- Closes a window in the wall of a robot's connector box and carries the board with the encoder backup cells, so that the cells can be changed from outside.
- Datum: the window's centre. The window is 104 wide and 68 high in a 4 mm steel wall.
- The wall has M4 threads at (±45, ±41).
- The board is 100 x 64. It hangs inside on four hexagon spacers, 10 long and 5.5 across, at (±45, ±27). Each spacer has an M3 stud 4 mm long.
- Beside the window the wall is free for 10 mm to the left and right, and for 20 mm above and below.
- Load: the board and two AA cells, and a knock from a tool.
- Clean room, painted like the box. 30 needed a year.

Lid and board come off as one unit, so the lid is both cover and chassis. A flat plate does that, with no bends.

It is 116 x 96 mm with 5 mm corners. That overlaps the window by 6 mm at the sides and by 14 above and below, where the wall's M4 threads stand. Four 4.5 mm holes take those screws.

The spacers screw straight into the lid. At 4 mm, the plate is as thick as their studs are long, so the M3 threads get about six turns and no stud stands out. The spacers stay inside the window's outline, so the whole unit passes through it.

Laser-cut S235 takes the box's paint and can be tapped directly. The blank is tumbled, since hands hold it by its edges.

CAD program (build123d, mm):

```python
"""Battery lid."""

from types import SimpleNamespace as Sizes
from build123d import *

PITCH = {3: 0.5, 4: 0.7, 5: 0.8, 6: 1, 8: 1.25, 10: 1.5, 12: 1.75, 16: 2, 20: 2.5, 24: 3}
TAP_DRILL = {3: 2.5, 4: 3.3, 5: 4.2, 6: 5, 8: 6.8, 10: 8.5, 12: 10.2, 16: 14, 20: 17.5, 24: 21}
CLEARANCE = {3: 3.4, 4: 4.5, 5: 5.5, 6: 6.6, 8: 9, 10: 11, 12: 13.5, 16: 17.5, 20: 22, 24: 26}
UP, DOWN = 1, -1


def grid(xs, ys):
    return [(x, y) for x in xs for y in ys]


def both(value):
    return -value, value


def plain(points, d, z, way, length, plane=Plane.XY, **more):
    """Holes that enter at height z and run `way` along the plane's normal; through, unless `blind`."""
    return Sizes(**{**dict(points=points, d=d, z=z, way=way, length=length, plane=plane, tap=0, ream=False, sink=0, blind=False), **more})


def tapped(points, m, z, way, length, **more):
    return plain(points, TAP_DRILL[m], z, way, length, tap=m, **more)


def drill_depth(hole):
    """How far the drill of a blind hole runs at its full diameter."""
    return hole.length + (3 * PITCH[hole.tap] if hole.tap else 0.5)


def drill(patterns):
    for hole in patterns:
        r, core = (hole.tap or hole.d) / 2, (hole.d - 0.2 * hole.ream) / 2
        mouth = [(hole.sink / 2, 0), (r, hole.sink / 2 - r)] if hole.sink else [(r, 0)]
        end = [(r, hole.length), (core, hole.length), (core, drill_depth(hole)), (0, drill_depth(hole) + 0.6 * core)] if hole.blind else [(r, hole.length + 1), (0, hole.length + 1)]
        cutter = solid_of([(x, hole.z + hole.way * depth) for x, depth in [(0, -0.5), (mouth[0][0], -0.5), *mouth, *end]])
        add([hole.plane.location * Pos(x, y) * cutter for x, y in hole.points], mode=Mode.SUBTRACT)


def bore(seats):
    for s in seats:
        out, r = (UP if s.mouth > s.floor else DOWN), s.d / 2
        top, bottom = s.mouth + out * s.above, s.floor - out * s.through
        lead = [(r + s.lead, top), (r + s.lead, s.mouth), (r, s.mouth - out * s.lead)] if s.lead else [(r, top)]
        add(s.plane.location * Pos(*s.at) * solid_of([(0, top), *lead, (r, bottom), (0, bottom)]), mode=Mode.SUBTRACT)


def solid_of(profile):
    """A profile of (radius, z), turned about z."""
    with BuildPart() as part:
        with BuildSketch(Plane.XZ):
            Polygon(*profile, align=None)
        revolve(axis=Axis.Z)
    return part.part


def disc(r, at=(0, 0)):
    with BuildSketch() as sketch:
        with Locations(at):
            Circle(r)
    return sketch.sketch


def oblong(x0, x1, y0, y1, r=0):
    with BuildSketch() as sketch:
        with Locations(((x0 + x1) / 2, (y0 + y1) / 2)):
            RectangleRounded(x1 - x0, y1 - y0, r) if r else Rectangle(x1 - x0, y1 - y0)
    return sketch.sketch


def pierced(sketch, *windows):
    with BuildSketch() as flat:
        add(sketch)
        for window in windows:
            add(window, mode=Mode.SUBTRACT)
    return flat.sketch


def slab(sketch, z0, z1, mode=Mode.ADD):
    extrude(Pos(0, 0, z0) * sketch, amount=z1 - z0, dir=(0, 0, 1), mode=mode)


BOX_T = 4
BOARD_SCREWS = grid(both(45), both(27))
LID, LID_SCREWS = (116, 96), grid(both(45), both(41))  # it carries the battery board, so that the cells are changed from outside
LID_HOLES = [tapped(BOARD_SCREWS, 3, 0, UP, BOX_T)]


def lid_flat():
    return pierced(oblong(*both(LID[0] / 2), *both(LID[1] / 2), 5), *[disc(CLEARANCE[4] / 2, at) for at in LID_SCREWS])


sketch = lid_flat()
thickness = BOX_T
seats = ()
holes = LID_HOLES
z = 0

with BuildPart() as part:
    slab(sketch, z, z + thickness)
    bore(seats)
    drill(holes)

result = part.part
```
